The thumb of a robot hand swivels on a bronze worm wheel, and must stay put when the current is off. Design the worm that drives it.

The wheel has 80 teeth, module 0.5, pressure angle 20°, right-hand. It moves by one tooth for each turn of the worm, at a centre distance of 23.07 mm.

Along the worm, from the point opposite the wheel's centre:
- Two ball bearings, 4 x 8 x 3, have their inner faces at -12 and +12 mm.
- The motor's 3 mm shaft reaches in from the positive end as far as 14.4 mm. From there to 18.1 mm it has two flats, 2 mm apart.

The worm goes in from the motor's end, through an 8 mm bore. At its peak the wheel takes 1.35 N m, which is 67 N along the worm. The motor turns at up to 480 rpm. Grease for life, indoors; 200 a year.

Holding without current calls for a flat thread. A single start on a 6 mm pitch diameter climbs at asin(0.5 / 6) = 4.8°, which greased steel on bronze should hold; a test must confirm it. The tip diameter is then 7 mm and passes the 8 mm bore. A thicker worm would climb less but leave little room there.

The thread is 11 mm long, seven turns. Thread and journals are turned in one chucking, so they run true to each other. The material is 16MnCr5, case-hardened against the bronze, with both 4 mm journals ground afterwards.

Collars of 4.9 mm end at ±12 mm. They pass the 67 N to the bearings' inner rings and stay clear of the shields.

The motor's end runs on to 17.9 mm and has a slot 2.05 mm wide and 3.7 mm deep. The shaft's flats engage it over 3.5 mm and stop 0.2 mm short of its floor, so the motor doesn't push on the worm.

The model, in build123d:

```python
"""Worm."""

import math
from functools import cache
from build123d import *

TANG_PLAY = 0.05
MODULE = 0.5
BACKLASH = 0.04
AXLE_BEARING = (4, 8, 3)
THUMB_TANG = 2
TANG_SLOT = 3.7
WORM_D = 6
WORM_L = 11
WORM_SPAN = 24
WORM_ANGLE = math.degrees(math.asin(MODULE / WORM_D))
WORM_LEAD = math.pi * MODULE / math.cos(math.radians(WORM_ANGLE))
WORM_TAIL = 2.9
MAX_Z = (Align.CENTER, Align.CENTER, Align.MAX)


def outline(*corners):
    """A polygon through (x, y) or (x, y, radius), anticlockwise."""
    with BuildSketch() as sketch:
        Polygon(*[c[:2] for c in corners], align=None)
        for x, y, radius in (c for c in corners if len(c) == 3):
            fillet(sketch.vertices().sort_by_distance((x, y, 0))[0], radius)
    return sketch.sketch


def turned(*profile):
    """A round body about z from its half section (diameter, z)."""
    with BuildPart() as body:
        with BuildSketch(Plane.XZ):
            Polygon(*[(d / 2, z) for d, z in profile], align=None)
        revolve(axis=Axis.Z)
    return body.part


WORM_TIP, WORM_ROOT, WORM_COLLAR = WORM_D + 2 * MODULE, WORM_D - 2.5 * MODULE, 4.9
WORM_GAP = WORM_LEAD / 2 + BACKLASH - 2.5 * MODULE * math.tan(math.radians(20))  # the groove's width at its root


def worm_blank():
    """From the far journal to the slotted end."""
    d, _, width = AXLE_BEARING
    half = [(WORM_TIP, WORM_L / 2), (WORM_ROOT - 0.15, WORM_L / 2), (WORM_ROOT - 0.15, WORM_SPAN / 2 - 2), (WORM_COLLAR, WORM_SPAN / 2 - 2), (WORM_COLLAR, WORM_SPAN / 2), (d, WORM_SPAN / 2)]
    return [(d, -WORM_SPAN / 2 - width), *[(a, -z) for a, z in reversed(half)], *half, (d, WORM_SPAN / 2 + width + WORM_TAIL)]


@cache
def make_worm():
    blank, rise = worm_blank(), 1.4
    flare = WORM_GAP / 2 + rise * math.tan(math.radians(20))
    with BuildPart() as groove:
        with BuildLine() as path:
            Helix(WORM_LEAD, WORM_LEAD, WORM_D / 2)
        with BuildSketch(Plane.XZ):
            add(outline((WORM_ROOT / 2, -WORM_GAP / 2), (WORM_ROOT / 2 + rise, -flare), (WORM_ROOT / 2 + rise, flare), (WORM_ROOT / 2, WORM_GAP / 2)))
        sweep(path=path.line, is_frenet=True)
    with BuildPart() as worm:
        add(turned((0, blank[0][1]), *blank, (0, blank[-1][1])))
        for k in range(-5, 5):
            with Locations((0, 0, k * WORM_LEAD)):
                add(groove.part, mode=Mode.SUBTRACT)
        with Locations((0, 0, blank[-1][1])):
            Box(THUMB_TANG + TANG_PLAY, 10, TANG_SLOT, align=MAX_Z, mode=Mode.SUBTRACT)
    return worm.part


result = make_worm()
```
